We need the piece that joins a trailer hitch to the end wall of a small orchard vehicle. Two a year.

Datum: the centre of the wall's hole pattern, x across, z up.
- The wall and its backing have four 11 mm holes at x ±54, z ±31.
- A steel box tube, 60 × 60 × 4, stands square on your outer face, centred at x 0, z +3. It carries the towing eye.
- The eye's centre is at z −71. The drive can pull it straight out from the wall with 1,630 N at most.
- A switch panel begins at z +55. A 3 mm cable runs down the wall at x −80. The wall ends at z −87.

It lives outdoors, in wet grass and mud. The hitch must come off with ordinary spanners.

The eye pulls below the plate, so the plate tries to pivot about its top edge. With that edge 48 mm above the datum, the moment is 1,630 × 119 = 194 N m, and each lower bolt takes about 1.2 kN. An M10 bolt carries that easily.

The bolts sit 24 mm outside the tube's flanks, so the plate bends there. At 10 mm thick, half its height has a section modulus of 48 × 10² / 6 = 800 mm³, and the stress is about 35 MPa. S235 suits this, and the tube welds straight to it.

The outline is 140 × 96 mm with 10 mm corners. It leaves 16 mm from bolt centre to side edge and stays clear of cable and panel. Between bolt head and tube there are nearly 15 mm for weld and socket.

It is a flat laser blank with four 11 mm holes and no machining. It is coated after welding, so the seam is covered too.

The part in CadQuery (millimetres):

```python
"""Hitch plate.

Drawn from the vehicle's origin on the ground, z up: the brief's datum lies at (0, -400, 297), on the wall's outer face, and the plate grows from there toward -y.
"""

import cadquery as cq

CLEARANCE = {2: 2.4, 3: 3.4, 4: 4.5, 5: 5.5, 6: 6.6, 8: 9, 10: 11, 12: 13.5, 16: 17.5}  # ISO 273
TUB_Y = 400
HITCH_BOLTS = [(x, z) for x in (-54, 54) for z in (266, 328)]
HITCH_PLATE = (140, 96, 10)

wide, high, t = HITCH_PLATE
result = (
    cq.Workplane("XZ")
    .workplane(offset=TUB_Y)
    .center(0, sum(z for _, z in HITCH_BOLTS) / 4)
    .rect(wide, high)
    .extrude(t)
    .edges("|Y")
    .fillet(10)
    .cut(
        cq.Workplane("XZ")
        .workplane(offset=TUB_Y)
        .pushPoints(HITCH_BOLTS)
        .circle(CLEARANCE[10] / 2)
        .extrude(t)
    )
)
```
